I need a cover for the control box of a greenhouse robot. It closes a rim measuring 382 × 396 mm outside (x by y) and presses a foam seal from 3 down to 2 mm.

From the centre of the rim, M4 nuts sit at x = ±183 with y = −140, 0 and 140, and at y = ±190 with x = −140, 0 and 140. The rim is folded on four sides, so expect the nuts to be up to half a millimetre out.

A 300 g roof fan with its own gasket stands on the cover at x = 40, y = 0. It needs an 88 mm air opening and four M4 screws from below on an 82.5 mm square. Drips and humid air. 50 per year.

The cover must be flat, light to lift off and proof against damp. A plain plate of 2 mm 5052 aluminium, laser cut and powder coated, is enough; the foam does the sealing, so no folded edge is needed.

The outline matches the rim at 382 × 396 mm, with 4 mm corners. Twelve 5.5 mm holes face the nuts. They give the M4 screws 0.75 mm each way, more than the half millimetre expected from the folded rim. Neighbouring screws are at most 140 mm apart, which keeps the pressure on the foam fairly even.

The fan gets its 88 mm opening at x = 40 and four 4.5 mm holes on the 82.5 mm square. These fit closer, because the fan's threads do not shift with the folded rim.

The part in build123d (millimetres):

```python
"""Box lid."""

from build123d import *

BOX = 2
BOX_SIZE = (348, 362)
BOX_FLANGE = 17
LID_SCREW = 9
LID_PITCH = 140
BOX_FAN_AT = (40, 0)
BOX_FAN_BORE = 88
BOX_FAN_SCREWS = (82.5, 82.5)
CLEAR = {3: 3.4, 4: 4.5, 5: 5.5, 6: 6.6, 8: 9, 10: 11}
UP = (0, 0, 1)
AFT = (1, 0, 0)
FORE = (-1, 0, 0)
RIGHT = (0, 1, 0)
LEFT = (0, -1, 0)
HANG = (Align.CENTER, Align.CENTER, Align.MAX)
BOTH = (-1, 1)


def facing(point, way=UP):
    """A place whose z points the given way."""
    return Plane(origin=point, z_dir=way).location


def corners(size, x=0, y=0):
    return [(x + i * size[0] / 2, y + j * size[1] / 2) for i in BOTH for j in BOTH]


def level(points, z, way=UP):
    return [facing((x, y, z), way) for x, y in points]


def drill(places, d, depth):
    """Holes into the part being built, against each place's z."""
    with Locations(*places):
        Cylinder(d / 2, depth, align=HANG, mode=Mode.SUBTRACT)


LID_SCREWS = [(x * (BOX_SIZE[0] / 2 + LID_SCREW) + y * k * LID_PITCH, y * (BOX_SIZE[1] / 2 + LID_SCREW) + x * k * LID_PITCH)
              for x, y, _ in (AFT, RIGHT, FORE, LEFT) for k in (-1, 0, 1)]


def make_lid_blank(thickness):
    with BuildPart() as lid:
        with BuildSketch():
            RectangleRounded(*[size + 2 * BOX_FLANGE for size in BOX_SIZE], 4)
            with Locations(LID_SCREWS):
                Circle(5.5 / 2, mode=Mode.SUBTRACT)
        extrude(amount=thickness)
    return lid.part


with BuildPart() as lid:
    add(make_lid_blank(BOX))
    drill(level([BOX_FAN_AT], BOX), BOX_FAN_BORE, BOX)
    drill(level(corners(BOX_FAN_SCREWS, *BOX_FAN_AT), BOX), CLEAR[4], BOX)

result = lid.part
```
